A latch lever on an exoskeleton's hip must not open until a finger pulls this small catch. The catch lies in a 4.4 mm deep recess in the lever and turns on a 4.94 mm post, which is the datum. A fixed 4 mm peg stands 9.5 mm to the right and 11.5 mm above. When locked, the catch blocks the peg; turned 25° clockwise, it lets the peg pass. A 3 mm coil spring presses it to the right from a point 3 mm left and 10 mm below, with some 3 N. To the left the recess ends at 11 mm, but lower than 13 mm below the post it is open. Above, it ends in an arc of 11.3 mm radius about the lever's axis, 21 mm above the post; this wall stops the nose when the spring turns the catch back. The lever itself ends 31 mm below the post, and the finger pulls beyond that. A hand leaning on the lever puts 400 N on the peg. 160 a year.

The catch works as a strut. Its nose points from the post straight at the peg and ends in an arc of 12.7 mm radius about the post, 0.2 mm short of the peg. Force from the peg therefore runs through the post and cannot turn the catch open. At 5.2 × 3 mm the nose sees 400 / 15.6 = 26 MPa.

Everything lies in one plane, so it is laser-cut from 3 mm stainless 304 and only the 5 mm bore is reamed. The bright metal also shows the therapist where to pull.

A 10 mm disc surrounds the bore. Below it, the arm has a notch 3.4 mm wide and 1.5 mm deep, which keeps the 3 mm spring from sliding off. The arm then steps left, where the recess is open, and ends in a rounded tab that reaches about 11.5 mm past the lever's end.

The model, in FreeCAD:

```python
"""Latch trigger."""

import math
import FreeCAD as App
import Part
from FreeCAD import Vector

LEFT = 1
LATCH_PIN_D = 4


def polar(r, angle):
    return r * math.cos(math.radians(angle)), r * math.sin(math.radians(angle))


def outline(*corners):
    """A face from its corners (x, y) or (x, y, radius)."""
    points, edges, ends = [Vector(c[0], c[1], 0) for c in corners], [], []
    for k, corner in enumerate(corners):
        p, radius = points[k], corner[2] if len(corner) > 2 else 0
        if not radius:
            ends.append((p, None, p))
            continue
        a = (points[k - 1] - p).normalize()
        b = (points[(k + 1) % len(points)] - p).normalize()
        half = a.getAngle(b) / 2
        back = radius / math.tan(half)
        middle = p + (a + b).normalize() * (radius / math.sin(half) - radius)
        ends.append((p + a * back, middle, p + b * back))
    for (start, middle, end), following in zip(ends, ends[1:] + ends[:1]):
        if middle is not None:
            edges.append(Part.Arc(start, middle, end).toShape())
        if (following[0] - end).Length > 1e-6:
            edges.append(Part.LineSegment(end, following[0]).toShape())
    return Part.Face(Part.Wire(edges))


LATCH_TURN = 90
LATCH_STOP_R = 13.5
TRIGGER_AT = (0, -21)
TRIGGER_T = 3
TRIGGER_POST_D = 5


def latch_stop(side):
    return Vector(*polar(LATCH_STOP_R, side * LATCH_TURN / 2 - 90), 0)


def make_latch_trigger():
    """A sprung pawl: its nose stands behind the stop peg until the bright tab is pulled to the left."""
    peg = latch_stop(LEFT) - Vector(*TRIGGER_AT, 0)
    nose = Part.makeBox(peg.Length, 5.2, TRIGGER_T, Vector(0, -2.6, 0))
    nose.rotate(Vector(0, 0, 0), Vector(0, 0, 1), math.degrees(math.atan2(peg.y, peg.x)))
    nose = nose.common(Part.makeCylinder(peg.Length - LATCH_PIN_D / 2 - 0.2, TRIGGER_T))
    arm = outline((-4.5, 0), (-4.5, -8.3), (-3, -8.3), (-3, -11.7), (-4.5, -11.7), (-4.5, -18, 3), (-13, -23, 3), (-13, -28, 3), (-21, -32, 5), (-16, -44, 5), (-6, -40, 5), (-7, -27, 3), (3, -20, 5), (3, 0))
    arm = arm.extrude(Vector(0, 0, TRIGGER_T))
    piece = nose.multiFuse([arm, Part.makeCylinder(5, TRIGGER_T)]).removeSplitter()
    return piece.cut(Part.makeCylinder(TRIGGER_POST_D / 2, TRIGGER_T + 2, Vector(0, 0, -1)))


result = make_latch_trigger()
Part.show(result)
```
